- Job: carries the upright steering spindle of a walk-behind glazing robot in the tail beam of its frame.
- Beam: steel box section 100 wide, 150 high, 5 wall. The sleeve passes through it, in holes cut to suit.
- Datum: the beam's underside. The outer face of the lower bush flange lies 60 below it, that of the upper flange 51 above the beam's top.
- Spindle: 35 diameter, turned by hand 90° each way.
- Bushes: bought, flanged, dry-running; 35 bore, 39 outside, 26 long overall, flange 47 × 2. There is a radius under the flange.
- Load: 3.3 kN upward on the lower flange, and 1.7 kN sideways at the floor, 457 below the sleeve's lower end.
- Outdoors, no greasing.
- 150 a year.

The side force at the floor is the hard case. It acts about 0.47 m below the lower bush, and the bushes sit 233 mm apart, so the lower one takes about 5 kN. On 35 × 24 mm that is 6 MPa, easy for a dry bush.

The sleeve is one piece of S355, 257 long and 50 in diameter, so both seats share one body. It is turned, welded into the beam, and the seats are finished afterwards, because welding pulls them out of line.

Each end has a 39 seat, 26 deep, for the 24 mm of bush behind the flange. A 2 mm chamfer at the mouth clears the radius under the flange. Between the seats the bore is 36, half a millimetre clear of the spindle all round. The wall is 5.5 at the seats and 7 in the middle. The 50 mm end face backs the 47 flange out to its rim, and so carries the tail's weight.

The part in CadQuery (millimetres):

```python
"""Steering sleeve, upright along z. z = 0 is its lower end, 58 below the beam's underside."""

import cadquery as cq

BUSH = {20: (23, 30, 1.5, 21.5), 25: (28, 35, 1.5, 21.5), 35: (39, 47, 2, 26), 45: (50, 58, 2.5, 26)}  # ISO 3547 flanged: seat, flange, its thickness, length
BUSH_LEAD = {20: 1, 25: 1, 35: 2, 45: 2}  # chamfer of the seat, which clears the radius under the flange
SHAFT_D = 35
SLEEVE_Z = (457, 714)
SLEEVE_D = 50
SLEEVE_BORE = 36

seat, deep, lead = BUSH[SHAFT_D][0], BUSH[SHAFT_D][3], BUSH_LEAD[SHAFT_D]

# Heavy tube with a seat in each end
result = (
    cq.Workplane("XY")
    .circle(SLEEVE_D / 2)
    .extrude(SLEEVE_Z[1] - SLEEVE_Z[0])
    .edges("%CIRCLE")
    .chamfer(0.5)
    .faces(">Z")
    .workplane()
    .cboreHole(SLEEVE_BORE, seat, deep)
    .faces("<Z")
    .workplane()
    .hole(seat, deep)
    .faces("<Z or >Z")
    .edges(cq.selectors.RadiusNthSelector(0))
    .chamfer(lead)
)
```
